- This section closes a motor's brake housing, holds the bearing that locates the shaft, and centres the encoder.
- Measured from its front joint face (z = 0, toward the encoder) and the shaft axis:
  - brake housing: 40 mm square, bore 36; its corners at 135 and 315° are notched 7.75 mm each way, and a key must pass there to the screws of the motor's front flange;
  - sealed 626 bearing, 19 mm outside, from z = -4 to 2;
  - clamp ring for its outer race, 2 mm thick, three M2 screws on a 24 mm circle at 30, 150 and 270°;
  - encoder carrier: 32.6 mm across, seated at z = 3.5, pilot 15.48 mm and 1.2 high, three M2 screws on a 27.2 mm circle at 60, 180 and 300°;
  - encoder cover's gasket at z = 4; M2.5 screws at (9.5, 17) and (-9.5, -17);
  - heads of two M3 tie screws, 5.5 mm across, seated at z = 3.5 on a 44 mm circle at 45 and 225°;
  - 2 mm earthing pin at (-17.4, -10.6).
- Load: 13 N radially, 81 N toward the encoder.
- Quantity: 4,000 a year.

An encoder reads true only if its carrier runs concentric with the bearing. So the 19 mm bearing seat and the 15.5 mm hole for the carrier's pilot are bored together, and the carrier sits in a recess 33 mm wide and 0.5 deep.

A380 is die-cast, since boss, lobes and ring spigot would take much milling from solid. The plate is only 4 mm thick, less than the bearing. A 24 mm boss therefore reaches 3.8 mm forward and leaves 2.5 mm of wall round the seat. The clamp ring's screws lie on the boss's edge, so each has a 5 mm lobe.

The bearing stands 0.2 mm out of the boss, so the ring presses on the race and not on the casting. The 81 N toward the encoder goes into the seat's floor, not into the M2 screws.

The spigot is a ring of 35.98 mm, 2 mm high. The tie screws' heads sit in 6 mm counterbores.

CAD program (CadQuery, mm):

```python
"""Rear bracket."""

import math
import cadquery as cq

BODY = 40
CORNER_R = 3.5
FLUTE = 7.75  # two opposite corners are fluted, so that a key reaches the flange screws
FLUTE_R = 4
RIDGE_R = 1.5
BORE_D = 36
SPIGOT_PLAY = 0.02
LEAD_IN = 0.3
CAST_STOCK = 0.5
CAST_DRAFT = 1.5
CORE_DRAFT = 3
TIE_PCD = 44
TIE_ANGLES = (45, 225)
TIE_HOLE = 3.4
BOND_PIN = (2, 6)  # ISO 8752; one across each joint clocks the sections and earths them through the sealant
BOND_PIN_AT = (-17.4, -10.6)
FLANGE_T = 5
FRAME_L = 39.5
CENTRE_T = 8.5
HOUSING_L = 44
REAR_T = 4
FRAME_Z = FLANGE_T
CENTRE_Z = FRAME_Z + FRAME_L
HOUSING_Z = CENTRE_Z + CENTRE_T
REAR_Z = HOUSING_Z + HOUSING_L
REAR_BEARING = (6, 19, 6)  # 626, sealed against the lining's dust; both its rings are clamped, so it locates the shaft next to the code disc
REAR_BEARING_Z = 93
REAR_BEARING_END_Z = REAR_BEARING_Z + REAR_BEARING[2]
RETAINER_PCD = 24
RETAINER_ANGLES = (30, 150, 270)
RETAINER_NIP = 0.2  # the bearing stands this far out of its boss
REAR_BOSS_D = 24
REAR_BOSS_H = REAR_Z - REAR_BEARING_Z - RETAINER_NIP
REAR_LOBE_D = 5
REAR_SPIGOT_H = 2
REAR_SPIGOT_ID = 32.6
REAR_SHAFT_HOLE = 15.5  # bored with the bearing's seat; it centres the encoder
REAR_RECESS = 0.5
TIE_SEAT_D = 6
BASE_D = 33
POST_PCD = 27.2
POST_ANGLES = (60, 180, 300)
COVER_SCREWS = ((9.5, 17), (-9.5, -17))


def tan(degrees):
    return math.tan(math.radians(degrees))


def polar(radius, degrees):
    return radius * math.cos(math.radians(degrees)), radius * math.sin(math.radians(degrees))


def on_circle(diameter, angles):
    return [polar(diameter / 2, a) for a in angles]


def turned(*points):
    """A round piece from half its section, as (radius, z)."""
    return cq.Workplane("XZ").polyline(points).close().revolve(360, (0, 0, 0), (0, 1, 0))


def rounded_polygon(corners):
    """An outline through (x, y, radius)."""
    outline = cq.Sketch().polygon([c[:2] for c in corners + corners[:1]])
    for x, y, radius in corners:
        if radius:
            outline = outline.reset().vertices(cq.selectors.NearestToPointSelector((x, y, 0))).fillet(radius)
    return outline.reset()


def body_section():
    half, flute = BODY / 2, BODY / 2 - FLUTE
    side = [(half, half, CORNER_R), (-flute, half, RIDGE_R), (-flute, flute, FLUTE_R), (-half, flute, RIDGE_R)]
    return rounded_polygon(side + [(-x, -y, r) for x, y, r in side])


def drafted_body(z, height, angle):
    """A length of the body's section that narrows toward +z."""
    return cq.Workplane("XY", origin=(0, 0, z)).placeSketch(body_section()).extrude(height, taper=angle)


REAR_POCKET_FLOOR = REAR_BEARING_END_Z - REAR_Z
RETAINER_SCREWS = on_circle(RETAINER_PCD, RETAINER_ANGLES)


def rear_bracket_casting():
    s, lean = CAST_STOCK, tan(CORE_DRAFT)
    spigot, inside, boss, lobe = BORE_D / 2 + s, REAR_SPIGOT_ID / 2, REAR_BOSS_D / 2, REAR_LOBE_D / 2
    end = -REAR_BOSS_H - s
    spigot_ring = turned((inside, -REAR_SPIGOT_H), (spigot - 0.1, -REAR_SPIGOT_H), (spigot, -s), (inside - 0.2, -s))
    boss_section = rounded_polygon([(0, end, 0), (boss, end, 0), (boss + REAR_BOSS_H * lean, -s, 1), (boss + 2, -s, 0), (boss + 2, 0, 0), (0, 0, 0)])
    bearing_boss = cq.Workplane("XZ").placeSketch(boss_section).revolve(360, (0, 0, 0), (0, 1, 0))
    # lobes for the retainer's screws
    cone = cq.Solid.makeCone(lobe, lobe + REAR_BOSS_H * lean, REAR_BOSS_H)
    lobes = (
        cq.Workplane("XY", origin=(0, 0, end))
        .pushPoints(RETAINER_SCREWS)
        .eachpoint(lambda loc: cone.moved(loc), useLocalCoordinates=True)
    )
    return drafted_body(-s, REAR_T + 2 * s, CAST_DRAFT).union(spigot_ring).union(bearing_boss).union(lobes)


c, spigot, seat, hole = LEAD_IN, (BORE_D - SPIGOT_PLAY) / 2, REAR_BEARING[1] / 2, REAR_SHAFT_HOLE / 2
recess = REAR_T - REAR_RECESS
machined = turned(
    (seat + c, -REAR_BOSS_H), (spigot - 2 * c, -REAR_BOSS_H), (spigot - 2 * c, -REAR_SPIGOT_H - c), (spigot, c - REAR_SPIGOT_H), (spigot, 0), (BODY, 0), (BODY, REAR_T),
    (BASE_D / 2, REAR_T), (BASE_D / 2, recess), (hole, recess), (hole, REAR_POCKET_FLOOR), (seat, REAR_POCKET_FLOOR), (seat, c - REAR_BOSS_H),
)
bracket = (
    rear_bracket_casting()
    .intersect(machined)
    .faces(">Z")
    .workplane(origin=(0, 0, REAR_T))
    .pushPoints(on_circle(TIE_PCD, TIE_ANGLES))
    .cboreHole(TIE_HOLE, TIE_SEAT_D, REAR_RECESS)
    .pushPoints(on_circle(POST_PCD, POST_ANGLES) + RETAINER_SCREWS)
    .hole(2)  # M2
    .pushPoints(COVER_SCREWS)
    .hole(2.5)  # M2.5
    .pushPoints([BOND_PIN_AT])
    .hole(BOND_PIN[0])
)

result = bracket
```
